The springs of a robot's balancer push against the upper wall of its barrel, and that wall is your part. The force reaches 8.8 kN and changes with each stroke.

Measure from the barrel's upper end, z = 0, upwards. The barrel is a structural steel tube, 165 outside, with a turned seat 155 across and 9 deep. The outer spring, 146 outside and 114 inside, and a sleeve's flange, 100 across, bear on the wall's underside at z = −8. A ring that guides the piston rod is pressed in from below: its stem is 70.06 across and 26 long, and its shoulder is 75. The rod has a second guide at the barrel's other end, so the two must lie in line. The balancer's eye comes down close above, so stay below z = 20. The joint to the barrel is never opened. We make 2,000 a year.

As the joint is permanent, the top is welded to the barrel. It is S355, which welds readily to the barrel's structural steel, and is turned from hollow bar, since its middle is open anyway. The weld has little to do: 8,800 / (π × 165) = 17 N per millimetre.

The alignment matters more. A spigot of 154.9 centres the top in the 155 seat before welding. It is 8 long and so ends 1 mm short of the seat's floor. The rim rests on the barrel's end instead, which sets the springs' face at z = −8.

The rim is 165 across, flush with the barrel, and 16 high. Together with the spigot that gives the 70 mm bore a length of 24, which holds the guide ring square. The ring's shoulder bears on the underside, inside the sleeve's flange.

The part in FreeCAD (millimetres):

```python
"""Barrel top. Here z counts up from the balancer's lower eye: the barrel's upper end, z = 0 in the brief, is at z = 662."""

import FreeCAD as App
import Part
from FreeCAD import Vector

WIDE_SLIP = 0.05  # off the large spigots


def revolved(points):
    """A solid from its half section (r, z)."""
    points = [Vector(r, 0, z) for r, z in points]
    face = Part.Face(Part.makePolygon(points + points[:1]))
    return face.revolve(Vector(0, 0, 0), Vector(0, 0, 1), 360)


BARREL_D = 165
BARREL_TO = 662
BARREL_SEAT, SPRING_SEAT = 155, 654  # top and foot are centred in turned seats, so that the rod's two bushes lie in line
BARREL_SPIGOT = BARREL_SEAT - 2 * WIDE_SLIP
BORE_D = 70
TOP_END = 678
EDGE = 1  # every outer corner has a lead-in

result = revolved([
    # inside, upwards
    (BORE_D / 2 + EDGE, SPRING_SEAT),
    (BORE_D / 2, SPRING_SEAT + EDGE),
    (BORE_D / 2, TOP_END - EDGE),
    (BORE_D / 2 + EDGE, TOP_END),
    # outside, downwards
    (BARREL_D / 2 - EDGE, TOP_END),
    (BARREL_D / 2, TOP_END - EDGE),
    (BARREL_D / 2, BARREL_TO + EDGE),
    (BARREL_D / 2 - EDGE, BARREL_TO),
    (BARREL_SPIGOT / 2, BARREL_TO),
    (BARREL_SPIGOT / 2, SPRING_SEAT + EDGE),
    (BARREL_SPIGOT / 2 - EDGE, SPRING_SEAT),
])
Part.show(result)
```
